This piece carries a hot-air nozzle in front of an air pipe, and houses the heater core between them.

- Datum: the rear face of the nozzle's flange, z = 0, measured towards the pipe.
- Heater core: 23.5 mm in diameter, 100 mm long, up to about 400 °C. Its 25.4 mm collar, 2 mm thick, lies in the flange and must bear on this piece.
- The core is replaced from the flange end. It may stick and then has to be moved forward from the side.
- Air pipe: stainless, 28.4 mm inside, with its mouth at z = 102. The joint must be airtight. The pipe is straight, and its far end, at z = 572, is open once the blower is taken off.
- Load: 370 N upward at the nozzle's front edge, 90 mm ahead of the datum, if the lift jams.
- 200 a year.

The core and the pipe leave a narrow band: more than 23.5 mm inside, less than 28.4 mm outside. Tube of 28 x 2 mm in stainless 304 fits. It gives the core 0.25 mm of room all round and leaves a 0.7 mm shoulder for the collar.

It is sawn to 120 mm, so 18 mm sits in the pipe before the two are welded. Both are stainless, and the weld closes the 0.2 mm gap.

The jammed lift bends it most at the pipe's mouth: 370 x 192 / 992 mm³ = 72 MPa. That is about a third of the cold yield; strength at heat is still to be proved.

The wall is left whole. A slot 5 mm wide and 17 mm long, beside the rear half of the core, does not free a stuck core from the side, as the brief asks: it ends 17.5 mm short of the core's rear end, so a tool finds only the smooth side and presses the core against the far wall. It also lets hot air out beside the core. Behind the core there is no room for a slot, as the pipe begins 2 mm further on. A notch behind the collar gives a tool only (25.4 - 23.5) / 2 = 0.95 mm of rim to press on, and lets hot air out too.

A stuck core is therefore pushed from behind: with the blower off and the core's leads undone, a blunt rod, 10 mm thick and 600 mm long, goes through the pipe beside the leads and moves the core forward until the collar can be gripped. That is from behind and not from the side, so the brief's need stays unmet. The lead engineer has to say whether the rod will do, and the tube is not to be made before the answer.

CAD program (build123d, mm):

```python
"""Heater tube."""

import math
from functools import cache
from build123d import *

ADD = Mode.ADD
TUBE_D = 32


def point(axis, u, v, w):
    """u and v lie across the axis, w along it."""
    return Vector({"X": (w, u, v), "Y": (u, w, v), "Z": (u, v, w)}[axis])


def outline(axis, w, corners):
    """A face across the axis at w, through corners (u, v) or (u, v, radius)."""
    spots, runs = [point(axis, *c[:2], w) for c in corners], []
    for k, (here, corner) in enumerate(zip(spots, corners)):
        r = corner[2] if len(corner) > 2 else 0
        back, ahead = (spots[k - 1] - here).normalized(), (spots[(k + 1) % len(spots)] - here).normalized()
        half = math.radians(back.get_angle(ahead)) / 2
        middle = here + (back + ahead).normalized() * (r / math.sin(half) - r) if r else None
        runs.append((here + back * (r / math.tan(half)), middle, here + ahead * (r / math.tan(half))))
    edges = []
    for (start, middle, end), following in zip(runs, runs[1:] + runs[:1]):
        if middle is not None:
            edges.append(Edge.make_three_point_arc(start, middle, end))
        if (following[0] - end).length > 1e-5:
            edges.append(Edge.make_line(end, following[0]))
    return Face(Wire(edges))


def rect(u0, u1, v0, v1, r=0):
    return [(u0, v0, r), (u1, v0, r), (u1, v1, r), (u0, v1, r)]


def turned(profile, mode=ADD):
    """A body about Z from corners (radius, z)."""
    revolve(outline("Y", 0, profile), Axis.Z, mode=mode)


@cache
def make_heater_tube():
    """Holds the heater core, which comes out at z = 0. A stuck core is pushed from behind, through the air pipe."""
    with BuildPart() as pipe:
        turned(rect(TUBE_D / 2 - 4, TUBE_D / 2 - 2, 0, 120))
    return pipe.part


result = make_heater_tube()
```
